- Sliding half of the slipping coupling in a toy robot's shoulder. It holds the arm in steps of 30° and lets go when a child turns it, at 120 to 150 N mm.
- Datum: x outward along the shoulder axis from the robot's middle.
- Rocker: end face at x = 25.5 with 12 radial teeth, 0.7 mm high, flanks 55° from the axis, radius 4.7 to 6.7. Its hub passes the spring's push to the washer head of a screw in the peg's end, at x = 9.2, and rubs on it from radius 2.9 to 4.4 when the coupling slips.
- Arm peg through the middle: 7.7 mm at x = 26, widening to 8 mm at x = 41. It has four keys, 2.4 mm wide and out to radius 5.2 at x = 41, narrowing to 2.2 and 5.1 at x = 29.5, where they end. The dog must turn with the peg and slide on it.
- Spring: 13 mm outside, 11 inside, seated on the peg at x = 41; 23.5 mm free, 1.9 N/mm. It should push with about 21 N.
- Greased; 200,000 a year.

Teeth that slip thousands of times under grease call for acetal, and at this number they are moulded with the body in one shot.

The dog is a disc 14 mm across and 2 mm thick with 12 matching teeth. Its back stands at x = 28.3, which leaves the spring 12.7 mm: (23.5 - 12.7) × 1.9 = 21 N. As the teeth ride up 0.7 mm this grows to 22 N. With friction of 0.15 the teeth alone would slip at 22 × 5.7 × tan(35° + 8.5°) = 119 N mm. Friction on the keys raises this to about 145. The rocker's hub also rubs on the washer at the peg's end, pressed by the spring's 22 N and 5 N of friction on the keys: 27 × 0.15 × 3.7 = 15 N mm. That makes 160, which is 10 above the range. The grease must therefore keep friction between 0.08 and 0.13, where the same sums give 120 and 147 N mm; grease and spring are to be checked on first parts.

A hub of 10.6 mm, 5 mm long, centres the spring. Four slots run right through its wall and take the peg's keys with 0.12 mm of play; like the keys they taper, from 2.37 to 2.28 mm. They end at the disc, 1.2 mm beyond the ends of the keys, so the dog can lift clear of the teeth. The bore is 0.2 mm wider than the peg and tapers with it.

The part in CadQuery (millimetres):

```python
"""Coupling dog, drawn along z, which is the brief's x."""

import math
import cadquery as cq

JOURNAL_D = 14
COUPLING_X = 25.5
COUPLING_TEETH = 12


def tan(degrees):
    return math.tan(math.radians(degrees))


COUPLING_TOOTH = (0.7, 55)
DOG_T = 2
JOURNAL_X = 41
SPINDLE_D = 8
KEY_W = 2.4
DOG_HUB = (10.6, 5)


def face_teeth(count, sections, z_root, z_tip):
    """Radial teeth on a face; sections: (radius, width at the root, width at the tip)."""
    sunk = z_root + math.copysign(0.1, z_root - z_tip)
    wires = [
        cq.Wire.makePolygon(
            [
                cq.Vector(r, y, z)
                for y, z in (
                    (-a / 2, sunk),
                    (-a / 2, z_root),
                    (-b / 2, z_tip),
                    (b / 2, z_tip),
                    (a / 2, z_root),
                    (a / 2, sunk),
                )
            ],
            close=True,
        )
        for r, a, b in sections
    ]
    tooth = cq.Workplane(obj=cq.Solid.makeLoft(wires, True))
    return [tooth.rotate((0, 0, 0), (0, 0, 1), 360 * k / count) for k in range(count)]


def dog_teeth(tooth, z_root, sense):
    height, flank = tooth
    widths = [(r, math.pi * r / COUPLING_TEETH - 0.04) for r in (4.7, 6.7)]
    sections = [
        (r, w + (height + 0.1) * tan(flank), w - (height - 0.1) * tan(flank))
        for r, w in widths
    ]
    return face_teeth(COUPLING_TEETH, sections, z_root, z_root + sense * height)


def spindle_r(grow, z):
    """The radius of the shoulder peg's spindle, which narrows toward its end."""
    return (SPINDLE_D + grow) / 2 - (JOURNAL_X - z) * tan(0.55)


def keys(grow, z0, reach):
    """Two crossed bars that narrow like the spindle, from the journal down to z0."""
    length, width = 2 * reach, KEY_W + grow
    height = JOURNAL_X - z0
    less = 2 * height * tan(0.55)
    bar = (
        cq.Workplane("XY", origin=(0, 0, z0))
        .rect(length - less, width - less)
        .workplane(offset=height)
        .rect(length, width)
        .loft(ruled=True)
    )
    return [bar, bar.rotate((0, 0, 0), (0, 0, 1), 90)]


DOG_X = COUPLING_X + COUPLING_TOOTH[0] + 0.1
HUB_X = DOG_X + DOG_T
END_X = HUB_X + DOG_HUB[1]

dog = (
    cq.Workplane("XZ")
    .polyline(
        [
            (spindle_r(0.2, DOG_X), DOG_X),
            (JOURNAL_D / 2, DOG_X),
            (JOURNAL_D / 2, HUB_X),
            (DOG_HUB[0] / 2, HUB_X),
            (DOG_HUB[0] / 2 - DOG_HUB[1] * tan(1), END_X),
            (spindle_r(0.2, END_X), END_X),
        ]
    )
    .close()
    .revolve(360, (0, 0, 0), (0, 1, 0))
)

for key in keys(0.12, HUB_X, JOURNAL_D / 2):
    dog = dog.cut(key)

for tooth in dog_teeth(COUPLING_TOOTH, DOG_X, -1):
    dog = dog.union(tooth)

result = dog
```
